- The gripping surface of a prosthetic fingertip: picks up coins, holds wet glasses, lifts 1 kg.
- It sits on the palm side of a stiff, hollow tip segment. From the finger's middle joint, z along the tip and y to the back (mm):
  - Rim face at y -1.6 up to z 25.5, then -4.0 at z 33, -5.8 at z 40, -6.6 at z 44.2, where the segment ends.
  - Rim width 11 at z 16, 9.8 at z 25.5, 8.4 at z 40, 6 at the end.
  - Hollow from z 10.5 to 39.6 at the rim, 1.5 inside the edge; 4.8 deep to z 25.5, 3.2 at its end.
- In a pinch the thumb's flat face meets it square to a line 36° off the tip's axis, toward the palm. The pads must touch before the hard ends do.
- Oil, soap, water.
- Yearly need: 1,500.

Kitchen grease rules out natural rubber, so I use NBR, compression moulded and parted along the pad's back.

A tongue on the back fills the segment's hollow with 0.05 mm to spare at the sides and the roof. At its two ends it has no gap, and the rubber gives a little as it goes in. Side loads in a grip then go into the tongue, and the joint at the rim isn't left to peel on its own.

In front the pad is a rounded cushion as wide as the rim, 3.4 to 4.3 mm thick over most of its length, so it closes round small objects. It starts at z 9.4, clear of the joint.

A round end would meet the thumb at a point, and a coin would roll out. I cut the end to a flat whose normal is 36° off the axis, so the two pads lie face to face. The pad runs 0.5 mm past the segment's end, so rubber touches first.

The model, in CadQuery:

```python
"""Finger pad. A rounded cushion on the tip segment's rim, with a tongue that fills its hollow."""

import math
import cadquery as cq

TIP_ROWS = [(4.9, 5.9, 0, 5.2, 5), (5.5, 6.4, 0, 5.7, 5), (6.8, 6.4, 0, 5.7, 5), (7.4, 5.9, 0, 5.1, 5), (16, 5.5, 0, 4.7, 5.3), (25.5, 4.9, 0, 4.7, 5),
            (33, 4.6, -2.4, 4.1, 5.2), (40, 4.2, -4.2, 3.1, 5.6), (42.8, 3.8, -4.7, 1.9, 5.9), (44.2, 3, -5, 0.8, 5.8)]
TIP_WALL, TIP_RIM, TIP_DRAFT, PAD_FROM = 1.5, 1.6, 1.5, 9
PULP, PULP_PROUD = 36, 0.5


def polar(r, angle, about=(0, 0)):
    return about[0] + r * math.cos(math.radians(angle)), about[1] + r * math.sin(math.radians(angle))


def bearing(a, b):
    return math.degrees(math.atan2(b[1] - a[1], b[0] - a[0]))


def mirrored(*corners):
    """The corners of one side, and back down the other."""
    return [*corners, *((-c[0], *c[1:]) for c in reversed(corners))]


def tip_section(row, wall, rim):
    """The hollow under the tip's ridge, which widens toward the pad."""
    z, half, mid, back, _ = row
    half, back, lean = half - wall, back - wall, math.tan(math.radians(TIP_DRAFT))
    foot = half + lean * rim
    corners = mirrored((foot, mid - rim), (half - lean * 0.35 * back, mid + 0.35 * back, 0.4 * back), (0.33 * half, mid + back, 0.3 * back))
    section = cq.Workplane("XY", origin=(0, 0, z)).moveTo(*corners[0])
    for before, (x, y, r), after in zip(corners, corners[1:-1], corners[2:]):
        at = (x, y)
        a, b = bearing(at, before), bearing(at, after)
        half_angle = ((b - a + 180) % 360 - 180) / 2
        leg, rise = r / abs(math.tan(math.radians(half_angle))), r / abs(math.sin(math.radians(half_angle))) - r
        section = section.lineTo(*polar(leg, a, at)).threePointArc(polar(rise, a + half_angle, at), polar(leg, b, at))
    return section.lineTo(*corners[-1]).close().val()


def tip_hollow(wall, rim):
    rows = TIP_ROWS[4:8]
    first, end = (PAD_FROM + 1, *rows[0][1:]), rows[-1][0]
    hollow = cq.Solid.makeLoft([tip_section(row, wall, rim) for row in (first, *rows[1:])], True)
    ends = (
        cq.Workplane("YZ")
        .polyline([(-20, PAD_FROM + 1), (20, PAD_FROM + 2), (20, end - 1), (-20, end)])
        .close()
        .extrude(10, both=True)
    )
    return cq.Workplane(obj=hollow).intersect(ends)


def pulp():
    """The plane of a pad's flat."""
    z, _, mid, _, _ = TIP_ROWS[-1]
    tilt = math.radians(PULP)
    return cq.Plane(origin=(0, mid - TIP_RIM - PULP_PROUD, z + PULP_PROUD), xDir=(1, 0, 0), normal=(0, -math.sin(tilt), math.cos(tilt)))


rows, sections = TIP_ROWS[4:], []
end = (rows[-1][0] + PULP_PROUD, rows[-1][1] - PULP_PROUD, *rows[-1][2:])
for z, half, mid, _, deep in ((PAD_FROM + 0.4, rows[0][1] - 0.3, 0, 0, TIP_RIM + 1), (PAD_FROM + 2, *rows[0][1:]), *rows, end):
    y, bulge = mid - TIP_RIM, deep - TIP_RIM
    arc = [(half * math.cos(t), y - bulge * math.sin(t) ** 0.85) for t in (math.pi * k / 8 for k in range(1, 8))]
    sections.append(cq.Workplane("XY", origin=(0, 0, z)).spline([(half, y), *arc, (-half, y)]).close().val())

result = (
    cq.Workplane(obj=cq.Solid.makeLoft(sections, True))
    .cut(cq.Workplane(pulp()).circle(15).extrude(10))
    .union(tip_hollow(TIP_WALL + 0.05, TIP_RIM + 0.5))
)
```
